Design the shoulder housing of a small rover arm. The datum is the shoulder's axis, x; y runs back to the base.

Behind it, at y = 41, is the flange of a turning spindle, 46 mm across, with countersunk M3 x 10 screws at x = ±6, z = ±17.5. Round the flange the fixed base ends at y = 41.5. The shoulder servo is 45.2 x 24.7 x 29 with its output on the axis. Its face is at x = -14.5, its case runs back to y = 35.1, and it has M2 threads 5.5 deep at y = 11 and 31, z = ±10. A 20 mm horn turns in front of it.

Arm plates swing past at x = ±18.5, joined by a bridge that comes within 50 mm of the axis. These faces are 59 mm discs round the axis; the plates proper start at x = ±21.5, are 46 wide with ends of 30 mm radius, and lean back at most 27.5° from upright. The +x plate turns on the servo's rear stub, by an 18 mm boss that reaches in to x = 15. Three 2.8 mm cables come up from below on the +x side.

The flange carries 1.4 N m, 4.2 on a bump. Dry, dusty; two a year.

At two a year a printed PETG housing needs no tooling and takes the servo's pocket in one piece. It is 36 wide, 0.5 mm clear of each plate, and 54 high with rounded corners. Its farthest point is 48 mm from the axis, inside the bridge's swing.

The servo slides in from the +x side against a 3.5 mm wall. The wall has a hole for the horn and four recesses, which leave 1.5 mm under the M2 heads, so a 6 mm screw gets 4.5 mm of thread. A groove 10.2 wide and 3.5 deep in the open side takes the three cables clear of the moving plate.

At the back a solid 50 mm disc, 5.6 thick, meets the spindle. It reaches x = ±25, past the plates' inner faces, but starts at y = 35.4, behind their 30 mm ends, and the arm leant fully back still clears it by 2.5 mm. Four holes take melted-in M3 inserts, and on a bump each pulls 4.2 / 0.035 / 2 = 60 N. It is printed standing on this disc, with support.

The model, in CadQuery:

```python
"""Turret. Origin on the shoulder's axis."""

import cadquery as cq

DECK_L = 400
SPINDLE_L = 32
HORN_FLOAT = 0.5  # behind the spindle, the horn of the base's own servo stands so far off its seat; here it only helps to place TURRET_BACK
SPINDLE_SCREWS = [(x, y) for x in (-6, 6) for y in (-17.5, 17.5)]
SHOULDER_Y = -277.5
TURRET_W, TURRET_H, TURRET_NOSE, TURRET_RING = 36, 54, 13, 50
PLATE_X = 21.5
DISC_T = 3
TURRET_GROOVE = (11.5, 21.7, 3.5)
SERVO_L = 45.2
SERVO_W = 24.7
SERVO_AX = 10.1
SERVO_HOLES = [(x, y) for x in (-11, -31) for y in (-10, 10)]
HORN_D = 20
HORN_TOP = 4
TURRET_BACK = -SHOULDER_Y - DECK_L / 2 - HORN_TOP - HORN_FLOAT - SPINDLE_L
POCKET = (-SERVO_AX - 0.3, SERVO_L - SERVO_AX + 0.3, SERVO_W / 2 + 0.3)  # a bus servo's pocket: from, to, half width
SHOULDER_SERVO_X = HORN_TOP + DISC_T - PLATE_X


def servo_seat(face, outer):
    """Pocket, horn hole and screw holes for a bus servo whose output looks along -x; its long end lies along +y."""
    pocket = (
        cq.Workplane("YZ", origin=(face, 0, 0))
        .center((POCKET[0] + POCKET[1]) / 2, 0)
        .rect(POCKET[1] - POCKET[0], 2 * POCKET[2])
        .extrude(2 * PLATE_X)
    )
    wall = cq.Workplane("YZ", origin=(outer, 0, 0))
    spots = [(-a, b) for a, b in SERVO_HOLES]
    horn = wall.circle((HORN_D + 1.2) / 2).extrude(face - outer)
    screws = wall.pushPoints(spots).circle(2.4 / 2).extrude(face - outer)
    heads = wall.pushPoints(spots).circle(4.4 / 2).extrude(2)
    return pocket.union(horn).union(screws).union(heads)


half = TURRET_W / 2

body = (
    cq.Workplane("XZ", origin=(0, -TURRET_NOSE, 0))
    .rect(TURRET_W, TURRET_H)
    .extrude(-TURRET_NOSE - POCKET[1])
    .edges("|Y")
    .fillet(9)
    .faces("<Y")
    .edges()
    .fillet(3)
)
ring = (
    cq.Workplane("XZ", origin=(0, POCKET[1], 0))
    .circle(TURRET_RING / 2)
    .extrude(POCKET[1] - TURRET_BACK)
)
groove = cq.Workplane("XY").box(
    TURRET_GROOVE[2], TURRET_GROOVE[1] - TURRET_GROOVE[0], TURRET_H / 2, centered=False
).translate((half - TURRET_GROOVE[2], TURRET_GROOVE[0], -TURRET_H / 2))
spindle_screws = (
    cq.Workplane("XZ", origin=(0, TURRET_BACK, 0))
    .pushPoints(SPINDLE_SCREWS)
    .circle(4 / 2)
    .extrude(7)
)

result = (
    body.union(ring)
    .cut(servo_seat(SHOULDER_SERVO_X, -half))
    .cut(groove)
    .cut(spindle_screws)
)
```
